We are building 300 motorized vacuum capacitors a year, and each needs one part that turns in a bearing and raises a nut to set the capacitance. Heights are from the bearing's upper face.

- Bearing: 8 × 22 × 11 mm, inner ring 12.5 mm outside. The part must be held in it both ways.
- Retainer over the bearing: 3 mm thick, with a 19 mm hole that must pass over the part's upper end.
- Drive nut: M8 × 1, 16 mm long. It lies between -48.5 and -32.5 mm at its lowest and rises 16.5 mm.
- Coupling insulator above: 18 mm across, its face at +9 mm, with a tongue 3.9 mm wide and 5.5 mm long pointing down. An eye of 2.2 × 3.2 mm crosses the tongue 2.5 mm below that face, to keep it on the part.
- Load: 390 N downward in service, 1700 N either way at a stall; torque up to 900 N mm.
- The setting must hold without power.
- The part is at RF voltage, 15 kV peak at test, in air.

One turned piece of 303 stainless, which cuts and threads cleanly, serves as screw, bearing journal and coupling half.

The M8 × 1 thread has a lead angle of 2.5°, so the load can't turn it back. It runs from -11 to -50 mm. That covers the nut at its lowest, and leaves room under the bearing for a 4 mm thin nut, 1 mm clear of the drive nut at its highest.

The journal is ground to 8.009 mm for a light press fit, and the bearing slides on over the thread. A 12 mm shoulder bears on the inner ring only. The 6.5 mm thread relief starts 1.5 mm inside the bearing, so the thin nut can tighten right against the ring. This is the weakest section: the thrust of a stall alone gives 1700 / 33.2 = 51 MPa.

The head is 18 mm across, to pass through the retainer. Its slot, 4 mm wide and 6 mm deep, leaves 0.5 mm below the tongue. A 2 mm cross hole takes a spring pin through the insulator's eye. The top rim is rounded to 1 mm against corona.

CAD program (FreeCAD, mm):

```python
"""Lead screw."""

import FreeCAD as App
import Part
from FreeCAD import Vector

SCREW_D, LEAD, SCREW_L, RELIEF_D, RELIEF_W = 8, 1, 50, 6.5, 1.5  # M8 x 1
BEARING_W = 11
JOURNAL_D = 8.009
COUPLING_D = 18
SLOT_W = 4
HEAD_H, HEAD_SLOT, SHOULDER_D, SHOULDER_H, RIM_R = 9, 6, 12, 1, 1  # rims are rounded against corona
CROSS_D = 2
CROSS_Z = 2.5


def disc(d, z0, z1):
    """A round step on the axis of the piece being built."""
    return Part.makeCylinder(d / 2, z1 - z0, Vector(0, 0, z0))


def rims(piece, d, z):
    """The circular edges at this diameter and height."""
    return [e for e in piece.Edges
            if isinstance(e.Curve, Part.Circle)
            and abs(2 * e.Curve.Radius - d) < 0.01 and abs(e.Curve.Center.z - z) < 0.01]


p = disc(SCREW_D, -SCREW_L, -BEARING_W).multiFuse([
    disc(RELIEF_D, -BEARING_W, RELIEF_W - BEARING_W),
    disc(JOURNAL_D, RELIEF_W - BEARING_W, 0),
    disc(SHOULDER_D, 0, SHOULDER_H),
    disc(COUPLING_D, SHOULDER_H, HEAD_H),
]).removeSplitter()
p = p.makeChamfer(LEAD, rims(p, SCREW_D, -SCREW_L))
p = p.makeFillet(RIM_R, rims(p, COUPLING_D, HEAD_H))

slot = Part.makeBox(2 * COUPLING_D, SLOT_W, HEAD_SLOT,
                    Vector(-COUPLING_D, -SLOT_W / 2, HEAD_H - HEAD_SLOT))
cross = Part.makeCylinder(CROSS_D / 2, 2 * COUPLING_D,
                          Vector(0, -COUPLING_D, HEAD_H - CROSS_Z), Vector(0, 1, 0))
p = p.cut(slot).cut(cross)

result = p
Part.show(result)
```
